- People lean a hand on the top of a floor-standing battery cabinet. Its cover is only 1 mm sheet, and this part props it from the top shelf.
- The shelf is flat steel, 490.5 long. The cover's underside lies 36 above it.
- Load: a palm about 80 wide, taken as 250 N, anywhere near the middle.
- Three flush M4 screws in the shelf stay in use after this part is on. They lie 12 to the right of the middle, at 75.5, 255.5 and 435.5 from the shelf's front end, and are driven from above.
- Long screwdrivers also pass along the shelf at 60 each side of the middle, 16 above it. Keep within 55 each side.
- The cover must close without being forced up.
- Dry, indoors; 2,000 a year.

A long hat section props the cover along most of its length with one piece. It is laser-cut and folded from 1 mm DX51D, whose zinc is enough inside a closed cabinet. Two 16 mm feet are spot-welded to the shelf.

The rib is 35.7 high, which leaves 0.3 under the cover on nominal sizes. That is too little: a folded height like this commonly varies by 0.3 either way, and the cover's paint and the folds of shelf and cover come on top, so some covers would be forced up. Before it is made, the rib must come down to 35. The cover then gives by 1 under a hand before it meets the crown, which does it no harm. Its walls are 66 apart over the outside. A palm of 80 in the middle spans both of them, but it is soft, so about 66 / 80 of its 250 N, or 206 N, bears on the crown between them. Over the 65 from wall to wall that bends the crown with 206 × 65 / 8 = 1,680 N mm. A strip 80 long, as for a square palm, has a section modulus of 80 × 1² / 6 = 13.3 mm³ and is stressed to 126 N/mm². Soft sheet steel yields at about 140 or more, and the cover's help is left out. The walls take the load down to the shelf. Whether a harder press between them dents the crown is to be tested.

The rib is 440 long. Its walls stay 33 from the middle, well clear of the drivers at 60.

The shelf's three screws lie under the crown, so it has a 10 mm hole over each for the screwdriver.

The model, in CadQuery:

```python
"""Roof rib. Spot-welded to the top shelf, it props the top cover under a leaning hand; a driver reaches the shelf's three screws through it.
x = 0 is the shelf's middle, z = 0 its upper face, and y = 0 its middle screw, 255.5 from the shelf's front end; y runs rearward."""

import cadquery as cq

HEIGHT = 655
GROUND = 70  # floor to the underside of the base
SKIN = 1
FIT = 0.3  # gap between the crown and the top cover
TOP_H = HEIGHT - GROUND
ROOF_H = TOP_H - SKIN
TIER_PITCH, FIRST_FLOOR_H = 171, 35
ROWS = (7, 7, 6)  # blocks a side, from the bottom tier up
FLOOR_H = [FIRST_FLOOR_H + k * TIER_PITCH for k in range(len(ROWS))]
SHELF_H = [h + TIER_PITCH for h in FLOOR_H]  # each shelf roofs the tier under it
WELD_FOOT = 16
ROOF_RIB, DRIVER_D = (64, 440), 10
DIVIDER_SCREW_X, DIVIDER_SCREW_Y = 12, (-180, 0, 180)


def hat(plane, width, rise, foot, t, length):
    """A hat section whose feet lie on the plane's x axis; width and rise are inside sizes."""
    w = width / 2
    near = [(-w - foot, 0), (-w, 0), (-w, rise), (w, rise), (w, 0), (w + foot, 0)]
    far = [(-w - foot, t), (-w - t, t), (-w - t, rise + t), (w + t, rise + t), (w + t, t), (w + foot, t)]
    return cq.Workplane(plane).polyline(near + far[::-1]).close().extrude(length / 2, both=True)


def at_bend(edge):
    return abs(edge.Center().x) < width / 2 + 2 * SKIN


width, length = ROOF_RIB
crown = ROOF_H - FIT - SKIN - SHELF_H[-1]

rib = hat("XZ", width, crown, WELD_FOOT, SKIN, length)
rib = rib.edges("|Y").edges("not (<Z or >Z)").filter(at_bend).fillet(SKIN)  # inside the bends
rib = rib.edges("|Y").edges("<Z or >Z").filter(at_bend).fillet(2 * SKIN)  # outside the bends

driver_holes = (
    cq.Workplane("XY", origin=(0, 0, crown))
    .pushPoints([(DIVIDER_SCREW_X, y) for y in DIVIDER_SCREW_Y])
    .circle(DRIVER_D / 2)
    .extrude(SKIN)
)

result = rib.cut(driver_holes)
```
